The hub of this caster wheel exists; we need the body round it that meets the floor. The axle is 37.5 mm above the floor.

From the wheel's centre, the nylon hub has a disc 44 mm across and 2.5 mm thick, with six 6 mm holes on a 33 mm circle. Its barrel is about 22.5 mm across and 29 mm long. The barrel's ends are brake faces and must stay clean and proud. Fork legs stand 14.7 mm to each side of the centre, and the fork's roof leaves 40 mm of radius.

It carries 780 N over tile and concrete joints at walking pace, and should soften them. It also swivels on the spot under load. The brake holds the hub with up to 3.5 N m, and your part must not slip on it. Indoors, damp at times; 200,000 a year.

Softening floor joints calls for rubber, and 780 N on a small wheel calls for a hard one: natural rubber of 90 Shore A. It is compression moulded straight round the hub, so there is no fit to work loose.

Rubber flows through the disc's six holes and locks there. At 3.5 N m the plugs shear at both faces of the disc, at 3,500 / 16.5 / (2 × 170 mm²) = 0.62 MPa, even without any bond. The barrel presses on the rubber with about 780 / (22.4 × 17.5) = 2 MPa.

The tread is 24 mm wide, 2.7 mm clear of each leg. It is crowned by 1.2 mm, so it turns on the spot on a narrower patch. The mould parts at mid-tread, on a bead 0.6 mm wide and 0.3 mm high that brings the wheel to 75 mm. The sides step in twice by 1 mm, to 20 mm at the hub. That leaves 4.5 mm of bare barrel at each end for the mould to shut on, which keeps rubber off the brake faces.

The model, in CadQuery:

```python
"""Wheel, drawn from its centre with the axle along Z."""

from math import radians, tan
import cadquery as cq

WHEEL_R = 37.5
SHEET = 2.3  # thickness of the fork's legs
LEG_Y = 17
SIDE_GAP = 0.2
TYRE_W, TREAD_CROWN, TYRE_EDGE, SEAM_W, SEAM_H = 24, 1.2, 2, 0.6, 0.3
DISH_R, LEDGE_R, DISH_STEP, DISH_WALL = 28, 26, 1, 0.5
HUB_R, HUB_FACE_R = 11.2, 9.4  # only the hub's rim bears on the legs
CORE_DRAFT, DISC_R, DISC_T = 0.6, 22, 2.5
KEY_D, KEY_R, KEYS = 6, 16.5, 6
INSIDE_Y = LEG_Y - SHEET
HUB_W = 2 * (INSIDE_Y - SIDE_GAP)


def make_wheel_core():
    """The room the core takes in the rubber."""
    end, web = HUB_W / 2, DISC_T / 2
    draft = end * tan(radians(CORE_DRAFT))
    core = (
        cq.Workplane("XZ")
        .polyline([(0, 0), (DISC_R, 0), (DISC_R, web), (HUB_R + draft, web), (HUB_R, end), (0, end)])
        .close()
        .revolve(360, (0, 0, 0), (0, 1, 0))
        .edges(cq.selectors.RadiusNthSelector(1))  # the foot of the hub
        .fillet(0.5)
        .mirror("XY", union=True)
    )
    # the rubber flows through these and keys itself
    keys = cq.Workplane("XY").polarArray(KEY_R, 0, 360, KEYS).circle(KEY_D / 2).extrude(DISC_T, both=True)
    return core.cut(keys)


def wheel_form():
    """The rubber before the core takes its room."""
    side, ledge, floor = (TYRE_W / 2 - k * DISH_STEP for k in range(3))
    crown = WHEEL_R - SEAM_H
    near = [(crown - TREAD_CROWN, side), (DISH_R, side), (DISH_R - DISH_WALL, ledge), (LEDGE_R, ledge), (LEDGE_R - DISH_WALL, floor), ((HUB_FACE_R + HUB_R) / 2, floor)]
    far = [(r, -z) for r, z in near]
    outline = (
        cq.Workplane("XY")
        .polyline(near + far[::-1])
        .threePointArc((crown, 0), near[0])
        .wire()
        .val()
    )
    section = (
        cq.Sketch()
        .face(outline)
        .vertices(">X")
        .fillet(TYRE_EDGE)
        .reset()
        .push([(WHEEL_R - SEAM_H, 0)])  # the parting bead round the tread
        .rect(2 * SEAM_H, SEAM_W)
        .reset()
        .clean()
    )
    return cq.Workplane("XZ").placeSketch(section).revolve(360, (0, 0, 0), (0, 1, 0))


result = wheel_form().cut(make_wheel_core())
```
